The lower side plate of an underwater robot, port side. x runs forward from mid-length, y outboard from the centre plane.

- Upright: its face is at y = 123. Six M5 screws enter the plate's edge by 13 mm at x = ±30, ±120, ±246.
- Two ribs stand on top: M5 screws from below at x = ±75, y = 170 and 241.
- Two level thrusters, each on a 6 mm mount. Four M3 × 16 screws from below, on a 19 mm square centred at (±231, 160) and turned 35°, must reach 4.5 mm beyond the mount. M5 mount screws at (±198, 183) and (±261, 139). Thrust is 40 N, 57 mm above the plate.
- Two vertical thrusters, 97 mm across, blow through at (±149, 220).
- Lamp: M5 pivot at (225, 232), with a 5.5 mm peg 10.5 mm ahead of it along the beam; pans from 21° inward to 12° outward.
- A 6 mm rim is screwed round the free edge, within y = 295 and x = ±300.
- Sea water; 40 a year.

HDPE suits this plate: it doesn't corrode, it floats, and a router cuts the whole outline from sheet. At 10 mm it takes M5 threads in its edge, 14.5 mm deep for 13 mm of screw.

Each thruster tips its foot with 40 × 57 = 2,280 N mm. Over the 19 mm square that is 120 N, or 60 N a screw. The M3 heads sit in counterbores 4.5 mm deep, which leaves 5.5 mm of plate under them and gives the screws their reach.

The 99 mm openings let the vertical thrusters' water through. Only about 4 mm of plate is left outboard of them, and the rim backs it there. A third opening lies between them.

The lamp turns on a 5.3 mm hole, and a curved slot 6 mm wide stops its peg at both ends of the pan. The plate is drawn underside up, as it is routed, so x is reversed there: counterbores and countersinks are then cut in the same setting.

The part in CadQuery (millimetres):

```python
"""Port wing."""

import math
import cadquery as cq

WIDTH = 590
UPRIGHT_IN = 111
UPRIGHT_T = 12
UPRIGHT_OUT = UPRIGHT_IN + UPRIGHT_T
PLATE_T = 10
SIDE_R, END_R, END_CENTRE, CORNER_R = 790, 560, (-265, 9), 34  # the rim's outside, seen from above
RIM_T = 6
RIM_SCREW_X, RIM_SCREW_Y = (64, 195), (221, 135)
OPENING_D, OPENING_X, OPENING_Y, MID_OPENING_Y, OPENING_NOTCH = 99, 149, 220, 234, (28, 3)
RIB_X = 75
RIB_SCREW_Y = (170, 241)
WING_SCREW_X = (30, 120, 246)
FOOT_Z = 28.5
FOOT_PITCH = 19
LEVEL_X, LEVEL_Y, LEVEL_TOE = 208, 176, 35
MOUNT_SCREW_Z = (-12, 65)
LAMP_STATION = (225, 232, 18)  # x, y, toe-in
LAMP_PAN = (-3, 30)
LAMP_HOLE_D = 5.3
LAMP_PEG_R = 10.5
LAMP_PEG_D = 5.5
PITCH = {4: 0.7, 5: 0.8}
TAP_DRILL = {4: 3.3, 5: 4.2}
CLEARANCE = {3: 3.4, 5: 5.5}
FRAME_THREAD = 14.5
RIM_THREAD = 11.2
SIDES = (1, -1)


def polar(radius, angle):
    return radius * math.cos(math.radians(angle)), radius * math.sin(math.radians(angle))


def drilled_depth(size, depth):
    return round(depth + 2.5 * PITCH[size], 1)


def tap(body, spots, size, depth):
    """Blind tapped holes, with the drill's run-out and point."""
    core, end = TAP_DRILL[size] / 2, drilled_depth(size, depth)
    tool = (
        cq.Workplane("XZ")
        .polyline([(0, 1), (size / 2, 1), (size / 2, -depth), (core, -depth), (core, -end), (0, -end - 0.6 * core)])
        .close()
        .revolve(360, (0, 0, 0), (0, 1, 0))
        .val()
    )
    for at, out in spots:
        body = body.cut(cq.Workplane(obj=tool.moved(cq.Plane(at, (0, 0, 1), out).location)))
    return body


def side_outline(inset):
    """The plate of a port deck or wing with its rim, less inset along the curved edge."""
    plate = (
        cq.Workplane("XY")
        .box(700, 200, PLATE_T, centered=(True, False, False))
        .translate((0, UPRIGHT_OUT, 0))
        .intersect(cq.Workplane("XY").moveTo(0, WIDTH / 2 - SIDE_R).circle(SIDE_R - inset).extrude(PLATE_T))
    )
    for s in SIDES:
        plate = plate.intersect(
            cq.Workplane("XY").moveTo(s * END_CENTRE[0], END_CENTRE[1]).circle(END_R - inset).extrude(PLATE_T)
        )
    return plate.edges("|Z").filter(lambda e: e.Center().y > OPENING_Y).fillet(CORNER_R - inset)


def rim_spots(inset, z):
    """The eight screws along a rim."""
    ways = [((0, WIDTH / 2 - SIDE_R), SIDE_R, math.degrees(math.acos(x / SIDE_R))) for x in RIM_SCREW_X]
    ways += [(END_CENTRE, END_R, math.degrees(math.asin((y - END_CENTRE[1]) / END_R))) for y in RIM_SCREW_Y]
    spots = []
    for s in SIDES:
        for centre, radius, a in ways:
            dx, dy = polar(radius - inset, a)
            ox, oy = polar(1, a)
            spots.append(((s * (centre[0] + dx), centre[1] + dy, z), (s * ox, oy, 0)))
    return spots


def root_spots(places):
    """The holes in a deck's or wing's straight edge."""
    return [((s * x, UPRIGHT_OUT, PLATE_T / 2), (0, -1, 0)) for s in SIDES for x in places]


def level_point(along, across=0, end=1):
    """A point of the port wing under a level thruster, measured from the duct's inlet."""
    ax, ay = polar(along, -LEVEL_TOE)
    bx, by = polar(across, 90 - LEVEL_TOE)
    return end * (LEVEL_X + ax + bx), LEVEL_Y + ay + by


def lamp_slot(pivot, toe):
    """The slot that limits a lamp's pan."""
    start, middle, end = [180 + toe - a for a in (LAMP_PAN[0] + 1, sum(LAMP_PAN) / 2, LAMP_PAN[1] - 1)]
    r = (LAMP_PEG_D + 0.5) / 2
    inner, outer = LAMP_PEG_R - r, LAMP_PEG_R + r

    def tip(angle, way):
        (x, y), (dx, dy) = polar(LAMP_PEG_R, angle), polar(r, angle + way)
        return x + dx, y + dy

    return (
        cq.Workplane("XY", origin=(*pivot, 0))
        .moveTo(*polar(inner, start))
        .threePointArc(polar(inner, middle), polar(inner, end))
        .threePointArc(tip(end, -90), polar(outer, end))
        .threePointArc(polar(outer, middle), polar(outer, start))
        .threePointArc(tip(start, 90), polar(inner, start))
        .close()
        .extrude(PLATE_T)
    )


OPENINGS = [(OPENING_X, OPENING_Y), (0, MID_OPENING_Y), (-OPENING_X, OPENING_Y)]
RIB_POINTS = [(s * RIB_X, y) for s in SIDES for y in RIB_SCREW_Y]
FOOT_POINTS = [(FOOT_Z + a * FOOT_PITCH / 2, b * FOOT_PITCH / 2) for a in SIDES for b in SIDES]
WING_TAPPED = [level_point(z, 0, s) for s in SIDES for z in MOUNT_SCREW_Z]
FOOT_SEAT = 4.5

# each opening has a notch toward the upright, 3 mm deep; no thruster's foot stands in it
notches = (
    cq.Workplane("XY")
    .pushPoints([(x, y - OPENING_D / 2 - OPENING_NOTCH[1] + 14 / 2) for x, y in OPENINGS])
    .rect(OPENING_NOTCH[0], 14)
    .extrude(PLATE_T)
    .edges("|Z")
    .fillet(3.5)
)

# the lamp's pivot, and the slot that limits its pan
pivot, toe = (-LAMP_STATION[0], LAMP_STATION[1]), LAMP_STATION[2]

part = (
    side_outline(RIM_T)
    .faces(">Z")
    .workplane(origin=(0, 0, PLATE_T))
    .pushPoints(OPENINGS)
    .hole(OPENING_D)
    .cut(notches)
    .pushPoints([pivot])
    .hole(LAMP_HOLE_D)
    .cut(lamp_slot(pivot, toe))
    .pushPoints(RIB_POINTS)
    .cskHole(CLEARANCE[5], 2 * 1.12 * 5, 90)  # for ISO 10642 heads
    .pushPoints(WING_TAPPED)
    .hole(5)
    .pushPoints([level_point(*p, s) for s in SIDES for p in FOOT_POINTS])
    .cboreHole(CLEARANCE[3], 6.5, FOOT_SEAT)
)
part = tap(part, root_spots(WING_SCREW_X), 5, FRAME_THREAD)
part = tap(part, rim_spots(RIM_T, PLATE_T / 2), 4, RIM_THREAD)

result = part
```
